Design the right-hand upright of a TV stand's cabinet, seen from the front. It stands between the base and a shelf 309 mm above, and carries one drawer slide on its inner face.

Lengths run forward from its rear edge, heights from its lower edge. The front is at 362.

- Base: 8 mm dowels entering 18 at 102 and 260; 4 mm screws reaching 32 up at 70 and 292.
- Shelf: bolts for 15 mm cams, drilling distance 34, at 45 and 317; the same dowels at 77 and 285.
- Back: the same screws, 32 deep, at heights 70 and 239.
- Slide: 3.5 mm screws reaching 14.2 in, at 101, 197 and 325, height 26.

With someone leaning on the open drawer, the slide presses down with 1000 N near the front edge and lifts with 750 N 73 mm behind that. The outer face and front edge show. 5,000 a year.

All fixings enter from the edges or the inner face, so the outer face stays whole. Melamine-faced MDF, 18 thick, leaves 4.5 behind the 13.5 deep cam bores and 2.8 behind the slide pilots.

The panel is 361 x 309, and a 1 mm band on the front edge makes up the 362. The cam bores lie 34 below the upper edge, where 8 mm bores from that edge meet them. Dowel bores are 18 deep, so the dowel seats and always stands out by the same 12 mm.

The screw pilots in the edges are 2.8 mm and run 33 deep, 70 in from the corners, where the board is less likely to split. The inner face is bored on a CNC router in one set-up, and the edges on a jig. Whether the three slide screws hold 1000 N down and 750 N up in MDF is to be tested.

CAD program (CadQuery, mm):

```python
"""Right side.

The origin is the middle of the board with its front band on, not the brief's rear and lower edges.
The rear edge is at y = 181, the front at y = -181, the lower edge at z = -154.5 and the inner face at x = -9.
"""

import cadquery as cq

DEPTH, HEIGHT = 380, 480
BOARD = 18
BAND = 1
BAY_H = 112
FOOT_H = 5
BOX_Z = 35
REAR_WHEEL_Z = 14
TRACK_HOLES = (37, 165, 261)
HEAD_RISE = 1.8  # of a screw's head above the board, in a rail
PITCH = 32  # System 32
CAM_D, CAM_H, CAM_EDGE = 15, 13.5, 34  # standard cam connector (Minifix 15) for 18 board, drilling distance 34
BOLT_BORE = 8
DOWEL_D = 8
DOWEL_L = 30
DOWEL_IN_FACE = 12
TIP_ROOM = 1  # under screws
LONG_D, LONG_L = 4, 50  # connecting screws
SHORT_D, SHORT_L = 3.5, 16
PILOT = {LONG_D: 2.8, SHORT_D: 2.5}
SIDE_CAM_INSET = 45
SCREW_INSET = 70  # from the corners of a board
SIDE_Z = FOOT_H + BOARD
TOP_Z = HEIGHT - BOARD
SHELF_Z = TOP_Z - BAY_H - BOARD
SIDE_H, SIDE_D = SHELF_Z - SIDE_Z, DEPTH - BOARD
SIDE_Y = -BOARD - SIDE_D / 2
BOTH = (-1, 1)


def pair(length, inset):
    """Two places on an edge, each `inset` from its end."""
    return [s * (length / 2 - inset) for s in BOTH]


TOP = cq.Workplane("XY", origin=(0, 0, SIDE_H / 2))
FOOT = cq.Workplane("XY", origin=(0, 0, -SIDE_H / 2))
REAR = cq.Workplane("XZ", origin=(0, SIDE_D / 2, 0))
INSIDE = cq.Workplane("YZ", origin=(-BOARD / 2, 0, 0))

SIDE_BOLTS = [(0, y) for y in pair(SIDE_D, SIDE_CAM_INSET)]
CAMS = [(y, SIDE_H / 2 - CAM_EDGE) for y in pair(SIDE_D, SIDE_CAM_INSET)]
SIDE_DOWELS = [(0, y) for y in pair(SIDE_D, SIDE_CAM_INSET + PITCH)]
SIDE_FOOT_DOWELS = [(0, y) for y in pair(SIDE_D, SCREW_INSET + PITCH)]
UNDER_SIDE = [(0, y) for y in pair(SIDE_D, SCREW_INSET)]
BEHIND_SIDE = [(0, z) for z in pair(SIDE_H, SCREW_INSET)]
TRACK_SCREWS = [(y - DEPTH - SIDE_Y, BOX_Z + REAR_WHEEL_Z - SIDE_Z - SIDE_H / 2) for y in TRACK_HOLES]

DOWEL_DEPTH = DOWEL_L - DOWEL_IN_FACE  # the dowel seats here, which sets how far it stands out
LONG_DEPTH = LONG_L + TIP_ROOM - BOARD  # the screw first passes through the adjoining board
SHORT_DEPTH = SHORT_L + TIP_ROOM - HEAD_RISE

# the board, short of its front band
panel = cq.Workplane("XY").box(BOARD, SIDE_D - BAND, SIDE_H).translate((0, BAND / 2, 0))

# cams, bolts and dowels
panel = (
    panel
    .copyWorkplane(INSIDE).pushPoints(CAMS).circle(CAM_D / 2).cutBlind(CAM_H)
    .copyWorkplane(TOP).pushPoints(SIDE_BOLTS).circle(BOLT_BORE / 2).cutBlind(-CAM_EDGE)
    .copyWorkplane(TOP).pushPoints(SIDE_DOWELS).circle(DOWEL_D / 2).cutBlind(-DOWEL_DEPTH)
    .copyWorkplane(FOOT).pushPoints(SIDE_FOOT_DOWELS).circle(DOWEL_D / 2).cutBlind(DOWEL_DEPTH)
)

# pilots
panel = (
    panel
    .copyWorkplane(FOOT).pushPoints(UNDER_SIDE).circle(PILOT[LONG_D] / 2).cutBlind(LONG_DEPTH)
    .copyWorkplane(REAR).pushPoints(BEHIND_SIDE).circle(PILOT[LONG_D] / 2).cutBlind(LONG_DEPTH)
    .copyWorkplane(INSIDE).pushPoints(TRACK_SCREWS).circle(PILOT[SHORT_D] / 2).cutBlind(SHORT_DEPTH)
)

result = panel
```
